This bracket holds two switch carriers beside the round collar of a swivel unit. With the origin on the swivel axis at the middle of the collar's groove, and the bracket toward +y, the collar is 44.9 mm across and its groove's mouth 3.6 high; one radial M2.5 screw on the y axis, 12 long, reaches a nut that fills the groove from 6 degrees on the +x side to 22 on the other. The carriers are 4.4 wide, stand upright at x = ±3.9, and each must shift from y = 27.3 to 29.4 and be locked alone by a thread-forming 1.6 × 10 screw. A pointer sweeps past below, its top at z = −3.7 out to 22.3 mm radius and sloping down at 45 degrees beyond. It bears only switches and their leads, indoors, at 800 pieces a year.

Two slots, 4.6 wide, guide the carriers and leave a 3.2 mm rib between them and a cheek outside each. Each clamp screw pulls one cheek inward and squeezes its carrier against the rib. For that the cheeks must swing, so they stand 0.5 mm clear of the collar and only the rib bears on it. The two screws cross the rib at different heights, 2.9 above and below the middle, and miss each other.

A 2.7 hole for the M2.5 screw would leave only 0.25 mm of rib on either side. The rib is therefore split by a 2.6 mm gap, and the screw passes between its halves.

One screw alone would let the bracket tip. A tongue, 3.4 high and 1.2 deep, enters the groove's mouth beside the nut. The lower inner edge is chamfered to let the pointer pass.

PA12 is springy enough for the cheeks and takes thread-forming screws. Powder printing makes slots and cross holes without a mould.

CAD program (CadQuery, mm):

```python
"""Sensor bracket."""

import math
import cadquery as cq

CLEAR = {1.6: 1.8, 2: 2.2, 2.5: 2.7, 3: 3.2, 4: 4.3}  # ISO 273 fine, but medium for M1.6
COUNTERBORE = {1.6: 3.3, 2: 4.1, 2.5: 5, 3: 6}
TOP = 125.5  # a reference height on the swivel unit, used only for differences; the bracket's z = 0 is the middle of the groove
COLLAR_D = 44.9
GROOVE_Z = TOP - 71.5
MOUTH = 3.6
RING_Z = TOP - 75
RING_EDGE = 0.5
NUT_ARC = 28
BRACKET_R, BRACKET_H, BRACKET_CHAMFER, BRACKET_W, BRACKET_TAPER = 34.5, 10.5, 2, 21.2, 14
SLIDER_X, SLIDER_W, SLIDER_PLAY, SLIDER_TRAVEL, BRACKET_SEAT = 3.9, 4.4, 0.2, 2.1, 31.7
CLAMP_D = 1.6
CLAMP_HEAD = 3.6
CLAMP_Y = 24.5
CLAMP_Z = 2.9
CLAMP_SEAT = 7.2
CLAMP_PILOT, RIB_GAP, RIB_GAP_END, TONGUE = 1.25, 2.6, 30.6, 1.2
CHEEK_GAP = 0.5  # the cheeks stand clear of the collar, so that they can swing
RIB_BELOW = GROOVE_Z - RING_Z - RING_EDGE  # the middle rib's foot ends 3 below the groove's middle, where the chamfer of the collar's lower edge begins, and the pointer passes under it
SENSOR_R = 27.3
SLOT_END = SENSOR_R + SLIDER_TRAVEL + SLIDER_W / 2


def tan(angle):
    return math.tan(math.radians(angle))


def revolved(angle, *points):
    """A round piece from its half section, as (radius, z) corners, turned about z from the x axis."""
    return cq.Workplane("XZ").polyline(points).close().revolve(angle, (0, 0, 0), (0, 1, 0))


def counterbored(plane, d, sink, depth):
    """The way for a cap screw from the plane's origin along its normal."""
    head = plane.circle(COUNTERBORE[d] / 2).extrude(sink)
    return head.union(plane.circle(CLEAR[d] / 2).extrude(depth, combine=False))


NUT_NOSE = MOUTH - 0.2

h, c, inner = BRACKET_H / 2, BRACKET_CHAMFER, COLLAR_D / 2
corner, foot, heel = math.sqrt(BRACKET_R**2 - (BRACKET_W / 2) ** 2), inner + CHEEK_GAP, h - c + CHEEK_GAP

bracket = revolved(180, (inner + c, -h), (BRACKET_R - c, -h), (BRACKET_R, c - h), (BRACKET_R, h - c), (BRACKET_R - c, h), (inner + c, h), (foot, heel), (foot, -heel))
# Beside the nut, a tongue in the groove's mouth keeps it from tipping about its one screw
bracket = bracket.union(revolved(90 - NUT_ARC / 2, (inner - TONGUE, -NUT_NOSE / 2), (foot, -NUT_NOSE / 2), (foot, NUT_NOSE / 2), (inner - TONGUE, NUT_NOSE / 2)))

wedge = (
    cq.Workplane("XY")
    .polyline([(side * (BRACKET_W / 2 + (y - corner) * tan(BRACKET_TAPER)), y) for side, y in ((1, 0), (1, BRACKET_R), (-1, BRACKET_R), (-1, 0))])
    .close()
    .extrude(h, both=True)
)
bracket = bracket.intersect(wedge)

# only the middle rib bears on the collar, on both sides of the groove
rib = (
    cq.Workplane("XY", origin=(0, 0, -RIB_BELOW))
    .center(0, SENSOR_R / 2)
    .rect(SLIDER_X, SENSOR_R)
    .extrude(RIB_BELOW + h)
    .cut(cq.Workplane("XY").circle(inner).extrude(BRACKET_H, both=True))
)
bracket = bracket.union(rib)

slots = (
    cq.Workplane("XY")
    .rarray(2 * SLIDER_X, 1, 2, 1)
    .slot2D(2 * SLOT_END, SLIDER_W + SLIDER_PLAY, 90)
    .extrude(h, both=True)
)
bracket = (
    bracket.cut(slots)
    .cut(cq.Workplane("XY").box(SLIDER_X, 2 * RIB_GAP_END, RIB_GAP))
    .cut(counterbored(cq.Workplane("XZ", origin=(0, BRACKET_R, 0)), 2.5, BRACKET_R - BRACKET_SEAT, BRACKET_R - RIB_GAP_END))
)

for side in (1, -1):  # each clamp screw swings one cheek about the thin back wall, and squeezes a slider against the middle rib; drawn before tightening
    for d, to in ((CLAMP_HEAD + SLIDER_PLAY, CLAMP_SEAT), (CLEAR[CLAMP_D], SLIDER_X), (CLAMP_PILOT, -SLIDER_X)):
        bracket = bracket.cut(
            cq.Workplane("YZ", origin=(side * BRACKET_W / 2, CLAMP_Y, -side * CLAMP_Z))
            .circle(d / 2)
            .extrude(-side * (BRACKET_W / 2 - to))
        )

result = bracket
```
